Our screening headset has a stiff plastic band across the forehead, and visitors need something soft behind it. One per headset, 150 a year.

The band's inner face is a U: 178 mm wide, with 74 mm corner radii, a short 9 mm flat on each side, and a 103 mm radius across the brow. Take heights from the temple line. Where the curve begins, the band reaches from −18 to +18 mm. At the brow it reaches from −3.3 to +52.9 mm, and both edges sweep smoothly between.

In the middle, the band is hollow behind, with ribs 34 mm apart and a rim about 4.5 mm wide below and 8 to 9 mm above. The straight legs beyond the curve slide in guides and must stay bare.

The headset's detents hold up to 43 N between brow and nape. Skin must not touch the band's edges.

Foam spreads the clamping force and bends to the band by hand, so a flat blank is enough. I laser cut it from 8 mm sheet and glue it to the band's rim and ribs. On roughly 120 × 50 mm of forehead, 43 N presses with about 7 kPa.

The blank is about 248 mm long on its middle line. It ends 1 mm short of where the band's legs run straight, so nothing drags in the guides.

Its edges follow the band's sweep but stand out at least 2 mm below and about 4 mm above, so that the foam, not the hard edge, meets the skin. At the ends the foam is 42 mm high.

The foam lies inside the band, on a shallower curve, so it needs a steeper rise of its own. With the band's rise of 38 mm it would end at +50.5 mm at the brow and leave the band's upper edge 2.3 mm bare, where the forehead can touch it. So `BROW_RISE` is 46.5, for the foam alone and not for the band. At the brow the foam is about 65 mm high, from −8 to +56.9 mm. That covers the band's lower edge by 4.7 mm and its upper edge by 4 mm.

Over the hollow it bridges from rib to rib, a span of about 32 mm, and from the last rib to the rim, about 38 mm.

CAD program (CadQuery, mm):

```python
"""Front liner."""

import math
import cadquery as cq

BOND = 0.15  # glue line
BAND_X = 96
BAND_T = 7
BAND_HALF = 18
BAND_START = 54
BROW, BROW_RISE, BROW_LIFT = (BAND_X, 81, 110, 9), 46.5, 16  # the rise is the liner's own, as it lies on a shallower curve; the band's is 38
LINER_T = 8


def sin(degrees):
    return math.sin(math.radians(degrees))


def cos(degrees):
    return math.cos(math.radians(degrees))


def polar(r, degrees, centre=(0, 0)):
    return (centre[0] + r * cos(degrees), centre[1] + r * sin(degrees))


def u_parts(shape):
    """A U that opens toward -y: the centres of its right corner and its apex, and the angle at which they meet."""
    half, corner, apex, flat = shape
    angle = math.degrees(math.acos((half - corner) / math.hypot(apex - corner, flat)) + math.atan2(flat, apex - corner))
    return (half - corner, 0), (0, (corner - apex) * sin(angle) + flat * cos(angle)), angle


def u_solid(shape, grow=0, leg=100):
    """The inside of a U, grown all round, with straight legs, 150 to each side of the band's middle plane of sketching."""
    side, middle, angle = u_parts(shape)
    corner, apex = shape[1] + grow, shape[2] + grow
    right = [(shape[0] + grow, -leg), polar(corner, 0, side), polar(corner, angle / 2, side), polar(corner, angle, side), polar(apex, angle, middle)]
    left = [(-x, y) for x, y in right]
    return (
        cq.Workplane("XY", origin=(0, BAND_START, -BAND_HALF))
        .moveTo(*right[0])
        .lineTo(*right[1])
        .threePointArc(right[2], right[3])
        .lineTo(*right[4])
        .threePointArc(polar(apex, 90, middle), left[4])
        .lineTo(*left[3])
        .threePointArc(left[2], left[1])
        .lineTo(*left[0])
        .close()
        .extrude(150, both=True)
    )


def u_walk(shape, grow):
    """Lengths of a U's half apex, flat and corner, and a function from a distance along it to the point and its outward direction."""
    side, middle, angle = u_parts(shape)
    corner, apex = shape[1] + grow, shape[2] + grow
    runs = (apex * math.radians(90 - angle), shape[3], corner * math.radians(angle))

    def at(distance):
        s = abs(distance)
        if s <= runs[0]:
            way = 90 - math.degrees(s / apex)
            x, y = polar(apex, way, middle)
        elif s <= runs[0] + runs[1]:
            way = angle
            x, y = polar(s - runs[0], angle - 90, polar(apex, angle, middle))
        else:
            way = angle - math.degrees((s - runs[0] - runs[1]) / corner)
            x, y = polar(corner, way, side)
        sign = math.copysign(1, distance)
        return cq.Vector(sign * x, y, 0), cq.Vector(sign * cos(way), sin(way), 0)

    return runs, at


BROW_DEPTH = u_parts(BROW)[1][1] + BROW[2]


def brow_edges(y, below=0, above=0):
    """Lower and upper edge of the front liner, y ahead of where the band begins to curve."""
    return -BAND_HALF + BROW_LIFT * (y / BROW_DEPTH) ** 2 - below, BAND_HALF + BROW_RISE * (y / BROW_DEPTH) ** 2 + above


FRONT_LINER = (BROW, -BAND_T - BOND, LINER_T, 1, lambda y: brow_edges(y, 2, 4))


def strip_stations(strip, count=36):
    """Along the middle of a strip: the point, the outward direction, and its two edges along the band's axis."""
    shape, outside, thickness, end, edges = strip
    runs, at = u_walk(shape, outside - thickness / 2)
    corner = shape[1] + outside - thickness / 2
    half = sum(runs) - math.asin(end / corner) * corner
    places = [at(half * k / count) for k in range(-count, count + 1)]
    return [(p, way, *edges(p.y)) for p, way in places]


shape, outside, thickness, *_ = FRONT_LINER
reach = thickness / 2 + 1
sections = [
    cq.Wire.makePolygon(
        [p + way * out + cq.Vector(0, BAND_START, z) for out, z in ((-reach, low), (reach, low), (reach, high), (-reach, high))],
        close=True,
    )
    for p, way, low, high in strip_stations(FRONT_LINER)
]

result = (
    u_solid(shape, outside, 10)
    .cut(u_solid(shape, outside - thickness, 20))
    .intersect(cq.Workplane(obj=cq.Solid.makeLoft(sections)))
)
```
